A spring has to throw each deck of a transfer switch open or shut, however slowly the shaft is turned at first, and a cam on that shaft stores and releases its force. The shaft is a hexagon of 15.9 mm across flats and swings 100° from open to shut; a roller 16 mm across and 8 wide, in a fork with an 8.3 mm gap, presses radially on the cam, with its centre 28 mm from the axis at both ends of the swing (476 N) and 40 mm at the dead centre, 56° from open (900 N). With the deck open, a corner of the hexagon stands 25° from the roller, on the side of the cam's tip; at the shut end the cam must still push with more than the 5.5 N m by which the contacts rub, while starting from open should be easy, and 1,000 cams are needed a year.

The cam is a pointed arch. Its tip lies 32 mm from the axis, which lifts the roller's centre to 40, and is rounded to only 1.5 mm, so the spring takes over as soon as it has passed.

The two flanks do different work. The one under the roller at the shut end has a radius of 20 mm and meets it at 33°, which gives 476 N x 0.028 m x tan 33° = 8.7 N m to press the contacts home. The other has a radius of 38 mm and meets the roller at 14°, so starting from open takes only 3.3 N m.

On the tip, 900 N over a width of 6.35 mm makes about 2 GPa of contact pressure. That needs a hard skin on a tough core, so the steel is 16MnCr5 and the nose is carburised. The profile is milled from a laser-cut blank.

The thickness of 6.35 mm leaves about 1 mm on each side in the fork. The hexagon is wire-cut after hardening, 0.04 mm tight on the shaft.

CAD program (build123d, mm):

```python
"""Snap cam."""

from functools import cache
from math import acos, cos, degrees, radians, sin
from build123d import *

INCH = 25.4
PLATE_1_4 = 6.35
CRANK_SWING = 100
DEAD_CENTRE = 56
SHAFT_HEX = 5 / 8 * INCH
TIGHT = 0.04
ROLLER_R, LIFT, NOSE_TIP, FLANKS, CRANK_HUB = 28, 12, 1.5, (38, 20), 26  # the radii of the flanks that throw a deck open, and shut
ROLLER_D = 16
SPRING_LINE = -25
X = Vector(1, 0, 0)
Y = Vector(0, 1, 0)


def on_circle(r, angle, about=(0, 0)):
    return about[0] + r * cos(radians(angle)), about[1] + r * sin(radians(angle))


def apex(a, from_a, b, from_b, side):
    """The point at these distances from a and b: left of the way from a to b if side is 1, right of it if -1."""
    way = Vector(b) - Vector(a)
    turn = degrees(acos((from_a ** 2 + way.length ** 2 - from_b ** 2) / (2 * from_a * way.length)))
    return tuple(Vector(a) + way.normalized().rotate(Axis.Z, side * turn) * from_a)[:2]


def rect(a0, a1, b0, b1, r=0):
    return rects(abs(a1 - a0), abs(b1 - b0), [((a0 + a1) / 2, (b0 + b1) / 2)], r)


def rects(w, h, places=((0, 0),), r=0):
    with BuildSketch() as sketch:
        with Locations(*places):
            RectangleRounded(w, h, r) if r else Rectangle(w, h)
    return sketch.sketch


def circles(d, places=((0, 0),)):
    with BuildSketch() as sketch:
        with Locations(*places):
            Circle(d / 2)
    return sketch.sketch


def hexagon(flats):
    with BuildSketch() as sketch:
        RegularPolygon(flats / 2, 6, major_radius=False)
    return sketch.sketch


def pad(sketch, axis, start, end, draft=0, mode=Mode.ADD):
    """Extrudes a sketch along X (drawn in y, z), Y (x, z) or Z (x, y); with draft it narrows toward the end."""
    plane = Plane.YZ.offset(start) if axis is X else Plane.XZ.offset(-start) if axis is Y else Plane.XY.offset(start)
    way = axis * (end - start)
    solids = [Solid.extrude(plane * face, way) for face in sketch.faces()]
    if draft:
        solids = [solid.draft(solid.faces() - solid.faces().filter_by(plane), Plane(plane.origin, z_dir=way), draft) for solid in solids]
    add(solids, mode=mode)


def pocket(sketch, axis, start, end, draft=0):
    pad(sketch, axis, start, end, draft, Mode.SUBTRACT)


NOSE_CENTRE = (ROLLER_R + LIFT - ROLLER_D / 2 - NOSE_TIP, 0)
FLANK_CENTRES = [apex(NOSE_CENTRE, r - NOSE_TIP, on_circle(ROLLER_R, rest), r + ROLLER_D / 2, side) for r, rest, side in zip(FLANKS, (-DEAD_CENTRE, CRANK_SWING - DEAD_CENTRE), (-1, 1))]


@cache
def make_snap_cam():
    """A pointed arch: once its tip has passed the roller, the spring throws it on to the other end of its swing.
    The steep flank presses the blades home with 8.7 N m; the gentle one lets the crank start easily."""
    with BuildSketch() as nose:
        add(circles(2 * FLANKS[0], FLANK_CENTRES[:1]) & circles(2 * FLANKS[1], FLANK_CENTRES[1:]) & Rot(0, 0, -25) * rect(0, 2 * ROLLER_R, 0.5 - CRANK_HUB / 2, ROLLER_R))
        fillet(nose.vertices().sort_by(Axis.Y)[0], 6)
        fillet(nose.vertices().sort_by(Axis.X)[-1], NOSE_TIP)
        Circle(CRANK_HUB / 2)
        fillet(nose.vertices().filter_by(lambda corner: abs(Vector(corner).length - CRANK_HUB / 2) < 0.01), 6)
    with BuildPart() as part:
        pad(Rot(0, 0, SPRING_LINE + DEAD_CENTRE) * nose.sketch, X, -PLATE_1_4 / 2, PLATE_1_4 / 2)
        pocket(hexagon(SHAFT_HEX - TIGHT), X, -PLATE_1_4, PLATE_1_4)
    return part.part


result = make_snap_cam()
```
